On a mower's blade spindle, two ball bearings of 25 mm bore sit with the facing sides of their inner rings 35 mm apart, and this part keeps them there while an end screw clamps the whole stack with about 40 kN. The shaft is 25 mm in diameter, the inner rings measure 33.6 mm outside, and the housing between the bearings is bored to 46 mm. It turns with the shaft at 3,600 rpm, and 600 are needed a year.

The part is a plain ring in compression, so what matters is its two end faces. I cut it from S235 tube and face it to 35 mm on the lathe.

The outside is 32 mm, under the inner rings' 33.6, so it can't rub on the seals or the outer rings. The bore is 26 mm, which slides over the 25 mm shaft without needing a fit. That leaves a 3 mm wall with 273 mm² of section, and 40 kN gives 147 MPa, below the 235 MPa yield. A wall of 1.5 mm would be at about 280 MPa and would crush. Zinc plating keeps rust off.

The part in build123d (millimetres):

```python
"""Spindle spacer."""

from build123d import *

X, Y, Z = Vector(1, 0, 0), Vector(0, 1, 0), Vector(0, 0, 1)
BEARINGS = {"6204": (20, 28.6, 47, 14), "6205": (25, 33.6, 52, 15)}  # ISO 15: bore, inner ring, outside, width
SPINDLE_SHOULDER = 32
LOW_BEARING_Z = 147
HIGH_BEARING_Z = 197
SPACER_BORE = 26


def facing(point, way, x_dir=None):
    """A place at point whose z axis runs along way."""
    return Plane(origin=point, z_dir=way, x_dir=x_dir or (Y if abs(Vector(way).X) > 0.99 else X)).location


def peg(d, start, way, length, mode=Mode.ADD):
    """Adds a cylinder that runs from start along way."""
    with Locations(facing(start, way)):
        Cylinder(d / 2, length, align=(Align.CENTER, Align.CENTER, Align.MIN), mode=mode)


def holes(d, points, plane=Plane.XY, reach=2000):
    """Holes at points of a plane, reach deep to both sides of it."""
    with Locations(*[plane.location * Location(p) for p in points]):
        Cylinder(d / 2, 2 * reach, mode=Mode.SUBTRACT)


SPINDLE_D, _, HOUSING_BORE, SPINDLE_BEARING_W = BEARINGS["6205"]
SPACER_L = HIGH_BEARING_Z - LOW_BEARING_Z - SPINDLE_BEARING_W
outside = SPINDLE_SHOULDER
bore = SPACER_BORE
t = SPACER_L

with BuildPart() as ring:
    peg(outside, (0, 0, 0), Z, t)
    holes(bore, [(0, 0)])

result = ring.part
```
